The first drive gear of a model-aircraft servo sits on the motor's shaft. Distances are from the motor's front face.

- Shaft: 1.5 mm, ending at 4.0, with a straight knurl of twelve ridges from 1.8 to 3.8, 1.59 over the tips. The motor's boss ends at 1.6.
- It drives a moulded wheel of 51 teeth, module 0.3, 20 degrees, profile shift −0.45, at 9.0 mm centres. The wheel lies between 1.9 and 2.8 and may rise 0.2.
- A fixed roof lies at 4.5. Around the shaft the room narrows from 6.2 across at 1.4 to 4.4 at the roof.
- 3.0 mN m at stall, up to 18,300 rpm.
- It must never slip on the shaft.
- 50,000 a year, with no gear-cutting tool finer than module 0.3.

Centres of 9.0 mm at module 0.3 give 60 teeth in all, so this gear has nine. So few teeth would be undercut. A profile shift of +0.45 matches the wheel and removes nearly all of that.

The roots are 2.2 mm across and the bore is 1.5 mm, which leaves a rim of only 0.36 mm. That rim has to hold a press fit on the knurl for life. Plastic this thin would relax, so the pinion is brass. The blank is turned and drilled in one chucking, then hobbed on its bore so that the teeth run true to the shaft.

The wheel needs barely 1 mm of face, but the pinion is 2.0 mm long. The extra length grips more of the knurl and covers the wheel's float. The tooth force is small: 3.0 mN m at 1.35 mm radius is 2.2 N.

The part in CadQuery (millimetres):

```python
"""Motor pinion. Its end at z = 0 sits 1.8 from the motor's front face."""

from math import acos, cos, pi, radians, sin, tan
import cadquery as cq

STAGE_1 = (9, 51, 0.3, 0.45, 20)
PINION_L = 2.0
PINION_BORE = 1.5


def polar(radius, angle):
    return radius * cos(angle), radius * sin(angle)


def involute_gear(teeth, module, shift, pressure_angle, backlash):
    """Spur gear outline with round roots and a tooth on +x."""
    angle = radians(pressure_angle)
    pitch_r = module * teeth / 2
    base_r, tip_r, root_r = pitch_r * cos(angle), pitch_r + module * (1 + shift), pitch_r - module * (1.25 - shift)
    foot_r = root_r + 0.25 * module

    def half_tooth(radius):
        roll = acos(min(base_r / radius, 1))
        return (pi / 2 + 2 * shift * tan(angle) - backlash / module) / teeth + tan(angle) - angle - tan(roll) + roll

    radii = [foot_r + (tip_r - foot_r) * k / 5 for k in range(6)]
    outline = cq.Workplane("XY").moveTo(*polar(foot_r, -half_tooth(foot_r)))
    for k in range(teeth):
        mid = 2 * pi * k / teeth
        rising = [polar(r, mid - half_tooth(r)) for r in radii]
        falling = [polar(r, mid + half_tooth(r)) for r in reversed(radii)]
        next_foot = polar(foot_r, mid + 2 * pi / teeth - half_tooth(foot_r))
        outline = (
            outline.spline(rising[1:], includeCurrent=True)
            .threePointArc(polar(tip_r, mid), falling[0])
            .spline(falling[1:], includeCurrent=True)
            .threePointArc(polar(root_r, mid + pi / teeth), next_foot)
        )
    return outline.close()


def pinion_outline(stage):
    teeth, _, module, shift, pressure_angle = stage
    return involute_gear(teeth, module, shift, pressure_angle, 0)


pinion = pinion_outline(STAGE_1).extrude(PINION_L)
pinion = pinion.cut(cq.Workplane("XY").circle(PINION_BORE / 2).extrude(PINION_L))

result = pinion
```
